- One common piece to hold parts on the ends of shafts in a mobile lifter; 14 per machine, 840 a year.
- All shaft ends have an M10 thread on their axis.
- Four sit on 30 mm seats and hold steel plates whose openings are 30.6 mm wide and up to 34.6 mm long.
- Eight sit on 25 mm pins in 25 mm holes.
- Two hold wheel bearings 6006-2RS, of 30 mm bore. The inner ring is about 38.2 mm outside, and nothing may touch the seal or outer ring beyond it. The axle ends 0.5 mm short of the ring's face.
- Worst axial load: 4.5 kN, on a wheel bearing.
- Building dust and splashes; removed for service.

The openings set the diameter from both sides. The disc must hold a plate by the sides of a slot 30.6 mm wide, yet stay inside a 38.2 mm bearing ring. A 40 mm disc stands 0.9 mm a side over the bearing's seal, where it can rub, so this one is 37.5 mm. With the seat at one end of a 34.6 mm slot, 2.3 mm off the middle, the far end then shows by 0.9 mm, but the disc still laps the slot's sides by over 3 mm.

That leaves only 0.35 mm a side on the bearing, so the disc has to be centred. A countersunk M10 screw does it, where a plain 11 mm clearance hole would let the disc wander by 0.5 mm. The cone is 5.7 mm deep; 8 mm of thickness leaves 2.3 mm of straight hole below it, and the head ends flush.

On the bearing, 4.5 kN spreads over the ring between 30 and 37.5 mm, 400 mm², or 11 MPa. The disc also bends, as it bridges 8.6 mm from the screw's head to the ring: 4500 / π × 8.6 = 12.3 N m, on a section of 15.1 × 8² / 6 = 161 mm³ outside the countersink, is 76 MPa. The screw's own pull is greater: tightened to 30 N m it is about 15 kN, or 255 MPa. S355 yields at 345 MPa in this size, so it will do, with the screw held to that torque. The piece is turned from bar with its countersink, gets a 1 mm chamfer on the outer rim, and is zinc-plated.

The model, in CadQuery:

```python
"""Retainer."""

import cadquery as cq

EDGE = 1  # lead-in chamfer
CLEAR = {3: 3.4, 4: 4.5, 5: 5.5, 6: 6.6, 8: 9, 10: 11, 12: 13.5}  # ISO 273
RETAINER_D = 37.5  # inside the inner ring of a 6006-2RS, clear of its seal
RETAINER_T = 8

head, r, hole = 11.2, RETAINER_D / 2, CLEAR[10] / 2  # countersink for ISO 10642 M10

result = (
    cq.Workplane("XZ")
    .polyline([
        (hole, 0),
        (r, 0),
        (r, RETAINER_T - EDGE),
        (r - EDGE, RETAINER_T),
        (head, RETAINER_T),
        (hole, RETAINER_T - head + hole),
    ])
    .close()
    .revolve(360, (0, 0, 0), (0, 1, 0))
)
```
